On a powered walking aid, this bracket joins the crossbar behind the back to the plate that carries one hip drive. Datum is the middle of the crossbar's front face.

- Crossbar: it ends 175 mm out. Its front has a groove 40.5 mm high and 8 mm deep from 85 mm outward, with M5 threads at 148 and 168 mm on mid-height.
- Hip plate: upright, running fore and aft. Its inner face must set from 196 to 236 mm out, in 10 mm steps. It has M5 threads in two rows 11 mm above and below mid-height, in six columns 10 mm apart. At the usual setting the columns lie from 50 mm ahead of the datum back to 0.

The drive twists the plate about the crossbar's long axis with 25 N m. The bracket should yield less than 1°, even at the widest setting. 80 a year, indoors.

This is an L: one leg in the groove, the other forward along the hip plate. A strip 40 mm wide and 8 mm thick lies flush in the groove, which keeps it from tilting.

Twist sets the thickness. At the widest setting 61 mm is free, and 25 N m turns 8 mm of aluminium by about 0.6°. At 5 mm it would be 2.2°. Stress between the holes is only 34 MPa, so 5052-H32 is enough, and it bends without cracking over a 12 mm inner radius.

The rear leg has seven 5.5 mm holes, 10 mm apart. Two of them always meet the crossbar's threads, which gives the 40 mm of adjustment. The front leg has four holes, 20 mm apart lengthwise and 22 mm in height, so they fit any matching pair of the plate's columns.

The strip is laser-cut, bent square and only then drilled in a jig. The nearest hole sits 8 mm from the bend, which would pull it out of place.

CAD program (FreeCAD, mm):

```python
"""Pelvic arm, drawn from the middle of its front leg's free end: x runs back, y along the height, z in toward the crossbar's middle.
This origin lies 48 mm ahead of the crossbar's front face and, at the narrowest setting, 192 mm out from its middle."""

import math
import FreeCAD as App
import Part
from FreeCAD import Vector

HIP_X = 203
CLEAR = {2: 2.2, 3: 3.4, 4: 4.5, 5: 5.5}
ARM_Z = -7
ADJUST_STEP = 10
PACK_Y = 125
PELVIC_W, PELVIC_T, PELVIC_R, PELVIC_FRONT, PELVIC_END = 40, 8, 16, 77, 98
WIDTH_SCREWS = (148, 168)
MOUNT_ROWS = (-11, 11)
MOUNT_COLUMNS = range(75, 126, ADJUST_STEP)
MOUNT_SCREWS = [(y, dz) for y in MOUNT_COLUMNS[1:4:2] for dz in MOUNT_ROWS]

PELVIC_X = HIP_X + ARM_Z - PELVIC_T / 2

rear_x = PACK_Y + PELVIC_T / 2 - PELVIC_FRONT  # middle of the rear leg's thickness
end_z = PELVIC_X - PELVIC_END
bend_x, bend_z = rear_x - PELVIC_R, PELVIC_R  # centre of the bend


def spot(x, z):
    return Vector(x, -PELVIC_W / 2, z)


def bend(radius):
    d = radius * math.sqrt(0.5)
    return Part.Arc(spot(bend_x, bend_z - radius), spot(bend_x + d, bend_z - d), spot(bend_x + radius, bend_z))


half = PELVIC_T / 2
profile = Part.Wire([edge.toShape() for edge in (
    Part.LineSegment(spot(0, -half), spot(bend_x, -half)),
    bend(PELVIC_R + half),
    Part.LineSegment(spot(rear_x + half, bend_z), spot(rear_x + half, end_z)),
    Part.LineSegment(spot(rear_x + half, end_z), spot(rear_x - half, end_z)),
    Part.LineSegment(spot(rear_x - half, end_z), spot(rear_x - half, bend_z)),
    bend(PELVIC_R - half),
    Part.LineSegment(spot(bend_x, half), spot(0, half)),
    Part.LineSegment(spot(0, half), spot(0, -half)),
)])
arm = Part.Face(profile).extrude(Vector(0, PELVIC_W, 0))

depth = PELVIC_T + 1
holes = [Part.makeCylinder(CLEAR[5] / 2, depth, Vector(y - PELVIC_FRONT, dz, -depth / 2), Vector(0, 0, 1)) for y, dz in MOUNT_SCREWS]
holes += [Part.makeCylinder(CLEAR[5] / 2, depth, Vector(rear_x - depth / 2, 0, PELVIC_X - WIDTH_SCREWS[1] + ADJUST_STEP * k), Vector(1, 0, 0)) for k in range(7)]

result = arm.cut(holes)
Part.show(result)
```
